A robot's battery must come out at the rear without lifting anything else. This part carries it. Datum: x = 0 centre, y = 0 drive axle, rear towards +y, z = 0 the tray's underside.
- Pack: 177 wide, 146 long, 42 high, 1.72 kg, centred at y = −30.
- A fixed runner guides it at both sides: channels 4 mm high whose straight part ends at x = ±128, with 8 mm of cover over the edge.
- The runner's rear legs have their faces at y = 44, with M4 nuts at x = ±87, z = −14.
- The rear cover's inner face is at y = 50; screw heads are 2.2 mm high.
- A strap over the pack has four 5.5 mm holes on 218 x 40, centred on the pack.
- Jolts of 3 g, about 50 N.
- Must not tip when half drawn out.
- 300 a year.

The pack should leave like a drawer, so the tray is a flat plate that slides in the runner's channels. I use 3 mm 5052: in a 4 mm channel it runs freely, and the cover over its edges keeps it from tipping. It is 255.4 mm wide, 0.3 mm clear on each side, and the front corners are drawn in so that it finds the channels.

Two lips, 100 wide and 18 high, stand ahead of and behind the pack with 1 mm of play each. They take the jolts along the slide, and the strap holds the pack down. Its four studs are clinched flush, so nothing scrapes on the runner.

Two ears, 40 wide, bend down at the rear against the runner's legs. One M4 screw in each locks the drawer. The ears end at y = 47, so the screw heads reach 49.2 and stay 0.8 mm clear of the cover. Their holes are 5.5 mm, to allow for bending error.

CAD program (CadQuery, mm):

```python
"""Battery tray. A drawer: with the two screws out of its ears it draws straight out at the rear, and the runner's hems keep it from tipping. z = 0 is its underside."""

import math
import cadquery as cq

SHEET, PLATE = 2, 3  # inside bend radii equal the thickness
CLEAR = {2.5: 2.7, 3: 3.4, 4: 4.5, 5: 5.5}  # clearance hole for each screw
FLOOR_Z = 149
FLOOR_TOP = FLOOR_Z + PLATE
BATTERY = (177, 146, 42)
BATTERY_Y = -30
BATTERY_PLAY = 1
RUNNER_X, RUNNER_Y = (62, 128), (-124, 44)  # from the window out to where the hem begins; from the front to the legs' backs
RUNNER_LEG_W = 50
LEG_X = RUNNER_X[0] + RUNNER_LEG_W / 2
LEG_SCREWS = [(s * LEG_X, 29) for s in (1, -1)]
TRAY_PLAY, TRAY_LIP, TRAY_EAR, TRAY_SCREW_Z = 0.3, (100, 18), (40, 24), 140
TRAY_Z = FLOOR_TOP + SHEET
STRAP_STUDS = (218, 40)


def mirrored(half):
    """The corners of an outline that is symmetric about x = 0, from those of its right half."""
    return [*half, *((-x, y) for x, y in reversed(half))]


(lip_w, lip_h), (ear_w, ear_h), bend = TRAY_LIP, TRAY_EAR, 2 * PLATE
side, nose, back = RUNNER_X[1] - TRAY_PLAY, BATTERY_Y - BATTERY[1] / 2 - BATTERY_PLAY + PLATE, RUNNER_Y[1]
ear, root = LEG_X - ear_w / 2, back - PLATE


def flange(x, width, y, out, face, tip):
    """A flange from x on, bent off the plate's edge at y towards out (1 or -1). Its outside runs from the height face round to the height tip."""
    up = math.copysign(1, tip - face)
    middle = face + up * bend  # height of the bend's axis
    c = math.sqrt(0.5)
    return (
        cq.Workplane("YZ", origin=(x, 0, 0))
        .moveTo(y, face)
        .threePointArc((y + out * bend * c, middle - up * bend * c), (y + out * bend, middle))
        .lineTo(y + out * bend, tip)
        .lineTo(y + out * (bend - PLATE), tip)
        .lineTo(y + out * (bend - PLATE), middle)
        .threePointArc((y + out * PLATE * c, middle - up * PLATE * c), (y, face + up * PLATE))
        .close()
        .extrude(width)
    )


tray = (
    cq.Workplane("XY")
    .polyline(mirrored([
        (lip_w / 2, nose), (lip_w / 2, nose + PLATE), (side - 3, nose + PLATE), (side, nose + 15),
        (side, root - PLATE), (ear + ear_w, root - PLATE), (ear + ear_w, root), (ear, root),
        (ear, root - PLATE), (lip_w / 2, root - PLATE), (lip_w / 2, root),
    ]))
    .close()
    .extrude(PLATE)
    .edges("|Z and (<X or >X)").edges(">Y").fillet(3)
)

# flush clinch studs
tray = (
    tray.copyWorkplane(cq.Workplane("XY", origin=(0, BATTERY_Y, 0)))
    .rarray(*STRAP_STUDS, 2, 2)
    .circle(4 / 2)
    .cutBlind(PLATE)
)

# lips ahead of and behind the pack
tray = tray.union(flange(-lip_w / 2, lip_w, nose, -1, 0, lip_h))
tray = tray.union(flange(-lip_w / 2, lip_w, root, 1, 0, lip_h))

# ears
for x in (ear, -ear - ear_w):
    tray = tray.union(flange(x, ear_w, root, 1, PLATE, -ear_h))

tray = (
    tray.copyWorkplane(cq.Workplane("XZ", origin=(0, back, 0)))
    .pushPoints([(x, TRAY_SCREW_Z - TRAY_Z) for x, _ in LEG_SCREWS])
    .hole(CLEAR[5], PLATE)
)

result = tray
```
